At the front of an indoor truck, a bumper carrier hangs below the chassis and a sheet-metal skirt closes the space above it. Two upright members link carrier, chassis and skirt. Design that member.

- Heights are from the floor. The carrier's top is at 82 mm and the underside of the chassis shelf at 285 mm; both are weldable steel.
- The skirt's flat inner face touches the member's front. It is held by two M8 screws from outside, at heights of 116 and 209 mm, and comes off for service.
- The skirt is 3 mm thick and its screws are 16 mm long.
- Worst load: a person steps on the bumper's edge, 55 mm in front of the skirt's inner face. Assume 1 kN on one member.
- 600 a year.

A piece of 20 mm square S355 bar, sawn to 203 mm, fills the height between carrier and shelf. Its flat front gives the skirt a seat, and its square ends weld without preparation.

The step load acts 65 mm from the bar's centreline, so it bends the bar with 65 N m. The weakest section is at a screw hole, where 12 mm of the width remains: 65,000 / (12 × 20² / 6) = 81 MPa, plus 4 MPa of direct pull. That is well within S355, even with no help from the skirt.

Both M8 threads are tapped right through the bar. The screws engage 13 mm, and a through thread is easy to clean of paint. Nobody has to reach behind the skirt with a nut.

The model, in build123d:

```python
"""Skirt stay."""

import math
from build123d import *

BED_Z = (300, 320)
SHELF_Z = (BED_Z[0] - 15, BED_Z[0])
STAY_W = 20
SKIRT_FRONT_SCREWS = (116, 209)
CARRIER_Z = (72, 82)
FORE = (1, 0, 0)
LEFT = (0, 1, 0)
UP = (0, 0, 1)
CUT = Mode.SUBTRACT


def across(axis, at):
    """The plane square to an axis. Its sketch reads (y, z) for X, (x, z) for Y and (x, y) for Z."""
    return {"X": Plane.YZ.offset(at), "Y": Plane.XZ.offset(-at), "Z": Plane.XY.offset(at)}[axis]


def corner_arcs(points):
    """The way round corners (u, v) or (u, v, radius): one point for a sharp corner, three for a round one."""
    way = []
    for before, corner, after in zip([points[-1], *points], points, [*points[1:], points[0]]):
        p, r = Vector(*corner[:2]), corner[2] if len(corner) > 2 else 0
        if not r:
            way.append([p])
            continue
        a, b = (Vector(*before[:2]) - p).normalized(), (Vector(*after[:2]) - p).normalized()
        half = math.acos(a.dot(b)) / 2
        way.append([p + a * (r / math.tan(half)), p + (a + b).normalized() * (r / math.sin(half) - r), p + b * (r / math.tan(half))])
    return way


def outline(points, plane=Plane.XY):
    way = corner_arcs(points)
    with BuildSketch(plane) as sketch:
        with BuildLine():
            for here, ahead in zip(way, [*way[1:], way[0]]):
                if len(here) == 3:
                    ThreePointArc(*here)
                if (here[-1] - ahead[0]).length > 1e-6:
                    Line(here[-1], ahead[0])
        make_face()
    return sketch.sketch


def rectangle(u0, u1, v0, v1, r=0):
    return [(u0, v0, r), (u1, v0, r), (u1, v1, r), (u0, v1, r)]


def plate(axis, a, b, points, mode=Mode.ADD):
    """An outline extruded from a to b along an axis."""
    extrude(outline(points, across(axis, min(a, b))), abs(b - a), dir={"X": FORE, "Y": LEFT, "Z": UP}[axis], mode=mode)


def block(x0, x1, y0, y1, z0, z1, r=0, mode=Mode.ADD):
    plate("Z", z0, z1, rectangle(x0, x1, y0, y1, r), mode)


def rods(axis, a, b, d, spots=((0, 0),), mode=Mode.ADD):
    with BuildSketch(across(axis, min(a, b))) as sketch:
        with Locations(*spots):
            Circle(d / 2)
    extrude(sketch.sketch, abs(b - a), dir={"X": FORE, "Y": LEFT, "Z": UP}[axis], mode=mode)


def holes(axis, a, b, d, spots=((0, 0),)):
    rods(axis, a, b, d, spots, CUT)


with BuildPart() as stay:
    block(-STAY_W, 0, -STAY_W / 2, STAY_W / 2, CARRIER_Z[1], SHELF_Z[0])
    holes("X", -STAY_W, 0, 8, [(0, z) for z in SKIRT_FRONT_SCREWS])

result = stay.part
```
